Energy modules are stacked outdoors and share a 750 V bus. Design the male contact for plus and minus. It hangs from the roof of a plastic well under each module and enters a socket on the module below.

- Heights are from the well's roof. The well's straight walls reach 26.5 mm down, and the pin must end inside them.
- The earth pin's tip is 24 mm down and the signal pins' tips 18.5 mm. Power must mate after earth and before the signals: its tip stays 2.5 mm behind the earth pin's and 3 mm ahead of the signal pins'.
- When stacked, the socket's mouth is 8 mm down. It takes an 8 mm pin in a sprung band that narrows to 7.7 mm, 6 mm inside the mouth.
- The roof has a hexagon recess, 14.3 mm across flats and 7 mm deep, narrowing to 14.2 mm. A 12.2 mm hole continues upward.
- A busbar lies 18 mm above the roof, held by an M6 screw that reaches up to 7.5 mm into the pin.
- Current is 117 A, and 10 kA in a fault until the packs' protection opens.
- Make 8,000 a year, two for each module.

The mating order fixes how far the pin stands out: 24 − 2.5 = 21.5 mm, which is also 3 mm more than the signal pins. It enters the socket by 21.5 − 8 = 13.5 mm. The tip tapers over 2.7 mm, so full diameter still reaches well past the band's narrowest point at 6 mm. Starting at 4 mm across, the tip slips into the 7.7 mm band and spreads it gradually.

Brass C360 turns fast and conducts well enough at this length: 0.066 µΩm × 21.5 mm / 50 mm² = 28 µΩ, so 117 A lose about 0.4 W in the slim part. Silver plating keeps the contact resistance low. The 10 kA fault is still to be tested.

It is turned from 14 mm hexagon bar. A 7 mm length of the hexagon stays as a collar: its flats take the busbar screw's torque, and its rear face takes the push when modules are lowered together.

Behind it, a 12 mm round seat carries the busbar on its end. The M6 thread is 11 mm deep, has 3 mm of wall round it and ends blind, so no water passes through.

The model, in OpenSCAD:

```openscad
// Stack pin, drawn tip up: its tip is at z = 0, and the well's roof at z = -21.5.

$fn = 96;

PIN_SEAT = 18;
PIN_FLATS = 14;  // hexagon takes the bar screw's torque
COLLAR = 7;
PIN_REACH = 21.5;  // earth mates first, then power, signals last
pin = 8;
body = 12;
thread = 6;
thread_core = 5;
thread_depth = 11;

step = -PIN_REACH - COLLAR;
end = -PIN_REACH - PIN_SEAT;
eps = 0.01;

// Blind threads, down from z = 0, with the tap drill's run-out and point.
module tapped(d, depth) {
    core = thread_core / 2;
    rotate_extrude()
        polygon([
            [0, eps], [d / 2, eps], [d / 2, -depth], [core, -depth],
            [core, -depth - 1.6], [0, -depth - 1.6 - 0.6 * core]
        ]);
}

module hexagon(across, high) {
    cylinder(h = high, r = across / 2 / cos(30), $fn = 6);
}

// Pin and seat, from the tip at z = 0; they meet inside the collar.
module pin_and_seat() {
    middle = -PIN_REACH - COLLAR / 2;
    rotate_extrude()
        polygon([
            [0, 0], [pin / 4, 0], [pin / 2, -pin / 3], [pin / 2, middle],
            [body / 2, middle], [body / 2, end], [0, end]
        ]);
}

// A turned contact whose far end takes an M6 screw.
difference() {
    union() {
        pin_and_seat();
        translate([0, 0, step]) hexagon(PIN_FLATS, COLLAR);
    }
    translate([0, 0, end]) rotate([180, 0, 0]) tapped(thread, thread_depth);
}
```
